A filter fan sits in a 125 mm square cut-out (+1 mm) in a painted cabinet wall, and this seal keeps dust and splashes from getting in round it, to IP54. It is carried on the back of a flat flange, centred on the cut-out, in the room between snap clips that reach 64 mm from the centre and the flange's edge at 69.5 mm. Once fitted, the wall stands 2.6 to 3.6 mm from the flange, depending on the sheet, and comes as near as 2 mm during the push; the clips should not have to hold more than 60 N of seal pressure. Assembly is by hand with no dispensing machine, for 50,000 units a year.

The gap varies by 1 mm from sheet to sheet, so the seal has to be soft and fairly thick. Closed-cell foam 5 mm thick is squeezed by 28% at the widest gap and 48% at the narrowest, and by 60% only while the unit is pushed in.

The ring is 138.5 mm square outside and 128.5 mm inside, which clears both the clips and the flange's edge by 0.25 mm. Its web is 5 mm wide, as wide as it is thick, so it does not tip over when pressed. With foam of 20 kPa at most at half thickness, the 2,630 mm² ring pushes back with 53 N.

It is cut in one piece on a steel-rule die from self-adhesive sheet. There are no joints to leak, and a worker only peels it and sticks it on. The corners are rounded, 7 mm outside and 2 mm inside.

CAD program (build123d, mm):

```python
"""Gasket."""

from build123d import *

GASKET, GASKET_R, GASKET_W, GASKET_T = 138.5, 7, 5, 5

with BuildPart() as gasket:
    with BuildSketch():
        RectangleRounded(GASKET, GASKET, GASKET_R)
        offset(amount=-GASKET_W, mode=Mode.SUBTRACT)
    extrude(amount=GASKET_T)

result = gasket.part
```
